- Job: encloses the battery and 24 V electrics on the back of a walking trainer; carries three panel units.
- Datum: the machine's centre line, at the lower edge of the plate area to be covered; x right, z up, seen from behind.
- Corners of that area (x, z): (346, 0), (346, 237), (256, 237), (228, 215), (180, 215), (145, 243), (−100, 243), (−340, 110), (−340, 0). The plate is rounded there by 20, 61, 61, 14, 20, 30, 60, 25 and 20 mm, in that order.
- M4 posts, 100 mm tall: (118, 190), (−60, 200), (160, 30), (−205, 42), (−205, 98).
- Rigid contents stand up to 80 mm off the plate; flexible leads run above them.
- Stop button, hole 22.5 mm, at (−205, 70); switch, 20 mm, at (−145, 85); charging socket, 16 mm, at (−255, 45). They reach 47, 18 and 18 mm behind the cover's face; no rigid contents stand under them.
- The button may be struck with 150 N.
- Must not feed a flame. 300 a year.

A tub almost 700 mm wide, at 300 a year, suits vacuum forming: it needs one male tool and no closed mould. The sheet is flame-retardant ABS V0. Forming over a male tool holds the inside true, and the inside is what must fit the posts.

The inner depth is 100 mm, so the roof rests on the posts and leaves 20 mm over the rigid contents for leads. The wall is 2 mm. Roof and sides together have about 300,000 mm², over an opening of 145,000 mm², so the sheet thins to about half and must start about 4 mm thick. It is blown up before the tool rises into it, or the roof stays thick and the sides come out thin. The rim follows the given outline 2 mm inside it and stops 0.5 mm short of the plate, so the posts carry the cover and the rim cannot rock it.

The sides have 3° of draft, and the roof's edge is rounded by 11 mm outside, which lets the sheet flow and release.

Five 5 mm holes take the M4 screws. The two posts 28 mm above and below the stop button take most of a blow on it. All holes are drilled after trimming.

The model, in CadQuery:

```python
"""Housing cover, seen from behind: x runs to the right from the machine's centre line, y up, and z out from the plate's face.
The origin lies 745 mm below the lower edge of the covered area. The lists below hold x with its sign reversed."""

import math
import cadquery as cq

DRAFT = 3
RIM_GAP = 0.5
HOUSING_EDGE = [(-346, 745, 20), (-346, 982, 61), (-256, 982, 61), (-228, 960, 14), (-180, 960, 20), (-145, 988, 30), (100, 988, 60), (340, 855, 25), (340, 745, 20)]
HOUSING_ROOM, HOUSING_WALL, HOUSING_POSTS = 100, 2, [(-118, 935), (60, 945), (-160, 775), (205, 787), (205, 843)]
STOP_AT, SWITCH_AT, SOCKET_AT = (205, 815), (145, 830), (255, 790)


def rounded(corners, inset=0):
    """A closed wire with rounded corners (x, y, radius), counterclockwise, set in by inset."""
    points = [cq.Vector(x, y) for x, y, _ in corners]
    path = cq.Workplane("XY")
    for k, (_, _, r) in enumerate(corners):
        corner = points[k]
        u = (corner - points[k - 1]).normalized()
        v = (points[(k + 1) % len(points)] - corner).normalized()
        side = math.copysign(1, u.cross(v).z)  # 1 where the outline turns left, -1 where it turns right
        cut = r * math.tan(u.getAngle(v) / 2)
        centre = corner - u * cut + cq.Vector(-u.y, u.x) * (side * r)
        start = corner - u * cut + cq.Vector(-u.y, u.x) * inset
        middle = centre + (corner - centre).normalized() * (r - side * inset)
        end = corner + v * cut + cq.Vector(-v.y, v.x) * inset
        path = path.lineTo(start.x, start.y) if k else path.moveTo(start.x, start.y)
        path = path.threePointArc((middle.x, middle.y), (end.x, end.y))
    return path.close().val()


def on_deck(at):
    return -at[0], at[1]


def housing_face(inset):
    return rounded([(-x, z, r) for x, z, r in HOUSING_EDGE], inset + 2)


def tub(inset, depth, radius):
    """The solid form of a drawn cover, with draft."""
    rim = housing_face(inset)
    deck = housing_face(inset + depth * math.tan(math.radians(DRAFT))).moved(cq.Location((0, 0, depth)))
    form = cq.Workplane(obj=cq.Solid.makeLoft([rim, deck], True))
    return form.faces(">Z").edges().fillet(radius)


cover = (
    tub(0, HOUSING_ROOM + HOUSING_WALL, 11)
    .cut(tub(HOUSING_WALL, HOUSING_ROOM, 11 - HOUSING_WALL))
    .cut(cq.Workplane("XY").box(800, 2000, 2 * RIM_GAP))
)

cover = (
    cover.faces(">Z").workplane(origin=(0, 0, 0))
    .pushPoints([on_deck(p) for p in HOUSING_POSTS]).hole(5, HOUSING_WALL)
    .pushPoints([on_deck(STOP_AT)]).hole(22.5, HOUSING_WALL)
    .pushPoints([on_deck(SWITCH_AT)]).hole(20, HOUSING_WALL)
    .pushPoints([on_deck(SOCKET_AT)]).hole(16, HOUSING_WALL)
)

result = cover
```
